A belt pulley at one end of this shaft turns the wave generator of a strain-wave gear, which tilts a robot's wrist. Positions are from the wrist's middle plane. A small bearing, 5 × 13 × 4 mm, supports the inner end from 23.7 to 27.7 mm and must not be loaded endwise. The wave generator has an 8 mm bore, lies between 36.5 and 49 mm, and may have no end play. A lip seal for a 10 mm shaft runs from 50.5 to 54.5 mm, a bearing 8 × 16 × 5 mm sits from 55 to 60 mm, and the pulley, with an 8 mm bore, from 60 to 76.8 mm. Both hubs take 2 × 2 mm keys. Peak torque is 1.9 N m at 1,930 rpm; the belt pulls with up to 270 N at 72 mm. Build rate: 400 a year.

The shaft steps up to a 10 mm collar between 49 and 55 mm. The wave generator rests on its inner side, the main bearing on its outer side, and the seal runs on it.

To take out end play, a groove 7.6 mm across and 0.9 mm wide holds a circlip on the generator's other side, with half a millimetre left for a selected shim. The groove lies outside the stretch that carries torque, so it weakens nothing that matters.

The inner end is 4.98 mm, so it slides in the small bearing. Its shoulder stands 0.3 mm off, which keeps end load away. That shoulder is 7 mm across, so it could touch only the inner ring.

The weakest place is the pulley's keyseat: 270 N at 10 mm on a section of about 6.8 mm gives 87 MPa, reversing every turn. 42CrMo4 bears that. The shaft is turned from bar, finished from the other end in a collet, and the two keyseats are milled.

CAD program (build123d, mm):

```python
"""J5 shaft."""

import math
from typing import NamedTuple
from build123d import *

def facing(origin, normal, along):
    return Plane(origin, x_dir=along, z_dir=normal)


class Turned(NamedTuple):
    """A turned piece from z = start: steps (diameter, up to z) outside and inside, with a lead-in on every outer corner; grooves: (diameter, width, up to z)."""
    start: float
    outside: list
    inside: list = []
    lead: float = 0.5
    grooves: list = []


RIGHT = (1, 0, 0)
UP = (0, 0, 1)
SLIDING = 0.02
PILOT_BEARING = (5, 13, 4)
CUP_X = 20.7
SPLINE_X = 42
OUTER_X = 55
SHAFT_END = 77
COLLAR_SEAL = (10, 18, 4)
WAVE_HUB_X, WAVE_END = 36.5, SPLINE_X + 7
WAVE_SHIM, END_FLOAT = (8, 14, 0.5), 0.3  # the shim is picked from 0.1 to 1, so that the wave generator has no end play between collar and circlip
CIRCLIP_GROOVE = (7.6, 0.9, WAVE_HUB_X - WAVE_SHIM[2])
J5_SHAFT = Turned(CUP_X + 3, [(PILOT_BEARING[0] - SLIDING, CUP_X + 7 + END_FLOAT), (7, 33), (8, WAVE_END), (COLLAR_SEAL[0], OUTER_X), (8, SHAFT_END)], lead=0.3, grooves=[CIRCLIP_GROOVE])


def outline(points):
    """A polygon of (u, v), or (u, v, radius) where the corner is round."""
    with BuildSketch() as sketch:
        with BuildLine():
            Polyline(*[p[:2] for p in points], close=True)
        make_face()
        for u, v, r in (p for p in points if len(p) == 3):
            fillet(sketch.vertices().sort_by_distance((u, v, 0))[0], r)
    face = sketch.face()
    return face if face.normal_at().Z > 0 else -face


def spun(points, plane=Plane.XY):
    """An outline of (radius, z), revolved about the plane's normal."""
    with BuildPart() as body:
        revolve(plane.location * (Plane.XZ * outline(points)), axis=Axis(plane.origin, plane.z_dir))
    return body.part


def ring(outer, inner, start, end):
    return spun([(inner / 2, start), (outer / 2, start), (outer / 2, end), (inner / 2, end)])


def contour(piece, inside=False):
    """(diameter, z) along the outside or the bore of a turned piece, with the lead-ins."""
    steps, sign, z, points = piece.inside if inside else piece.outside, -1 if inside else 1, piece.start, []
    for k, (d, end) in enumerate(steps):
        before, after = [min(piece.lead, sign * (d - steps[n][0]) / 2) if 0 <= n < len(steps) else piece.lead for n in (k - 1, k + 1)]
        points += [(d - 2 * sign * before, z), (d, z + before)] if before > 0 else [(d, z)]
        points += [(d, end - after), (d - 2 * sign * after, end)] if after > 0 else [(d, end)]
        z = end
    return [p for p, q in zip(points, [None] + points) if not q or math.dist(p, q) > 1e-6]


def turned(piece):
    bore = contour(piece, True) or [(0, piece.start), (0, piece.outside[-1][1])]
    with BuildPart() as body:
        add(spun([(d / 2, z) for d, z in contour(piece) + bore[::-1]]))
        for d, width, z in piece.grooves:
            add(ring(d + 10, d, z - width, z), mode=Mode.SUBTRACT)
    return body.part


CENTRE_DEPTH = 1.8
HUB_KEY, HUB_KEY_L, KEYSEAT_R = 2, 10, 2.8  # DIN 6885 A 2 x 2 in the wrist's shafts of 8
WAVE_KEY_Z = 42.5
END_KEY_Z = 67
J5_SHAFT_KEYS = (WAVE_KEY_Z, END_KEY_Z)


def keyseat(z):
    """The floor of a keyseat, on a shaft's +x side."""
    return facing((KEYSEAT_R, 0, z), RIGHT, UP)


def make_hub_key():
    with BuildPart() as key:
        with BuildSketch():
            SlotOverall(HUB_KEY_L, HUB_KEY)
        extrude(amount=HUB_KEY)
    return key.part


def centre_hole():
    return spun([(0, SHAFT_END - CENTRE_DEPTH), (CENTRE_DEPTH * math.tan(math.pi / 6), SHAFT_END), (0, SHAFT_END)])


shaft = turned(J5_SHAFT) - centre_hole()
places = J5_SHAFT_KEYS

with BuildPart() as piece:
    add(shaft)
    add([keyseat(z).location * make_hub_key() for z in places], mode=Mode.SUBTRACT)

result = piece.part
```
